- A split collar clamps a tricycle's handlebar stem to its steerer. One of these on each side of the split takes the pinch screw's pull.
- Collar: steel tube, 36 mm outside, with a 3 mm slit along one side. The screw's 6.2 mm hole is drilled through it too, and cuts 1.6 mm deep into the outside of its 3.7 mm wall.
- Screw: M6 in a 6.2 mm hole, square to the slit. Its axis passes 19.5 mm from the collar's axis.
- The screw's head is 10 mm across, and so is the nut on the far side. Each needs a full flat seat.
- Load: about 8 kN from the screw.
- The rider's hands and clothes pass close by, in all weathers.
- 3,000 a year, two to a trike.

This is a short steel bush welded to the collar's side. Round bar suits it: the part is drilled 6.2 mm and parted off in one go on the lathe, and has no sharp corners to catch a sleeve. The steel is S355, to weld to the collar.

The diameter is 13 mm, so a 10 mm screw head sits wholly on it. With the screw so close in, the ear overlaps the collar and is notched to the collar's 36 mm curve, which also gives the weld a long, close joint.

The length follows from that curve. The ear starts at the slit's edge and is 11.5 mm long, so its outer face lies 13 mm from the slit's middle. There the collar has curved away to 12.4 mm, just clear of the ear's inner edge at 13 mm, and the face stays a full circle. The screw's head bears on 48 mm² of it: 8,000/48 = 167 MPa, well under yield.

CAD program (FreeCAD, mm):

```python
"""Stem ear, with the screw's axis along z and z = 0 in the middle of the slit.

The collar's axis runs along y, at x = -19.5. The second figure of EAR_HOLE is
the screw's height above the collar's lower end, which this part doesn't need.
"""

import FreeCAD as App
import Part
from FreeCAD import Vector

COLLAR_D = 36
SLIT = 3
EAR_D, EAR_L, EAR_HOLE = 13, 11.5, (19.5, 18)

# The collar's outside, which is cut from the ear.
EAR_NOTCH = Part.makeCylinder(
    COLLAR_D / 2, 18, Vector(-EAR_HOLE[0], -18 / 2, 0), Vector(0, 1, 0)
)

ear = Part.makeCylinder(EAR_D / 2, EAR_L, Vector(0, 0, SLIT / 2))
rims = [e for e in ear.Edges if isinstance(e.Curve, Part.Circle)]
ear = ear.makeChamfer(0.4, rims)

hole = Part.makeCylinder(6.2 / 2, EAR_L + 2, Vector(0, 0, SLIT / 2 - 1))

result = ear.cut(hole).cut(EAR_NOTCH)
Part.show(result)
```
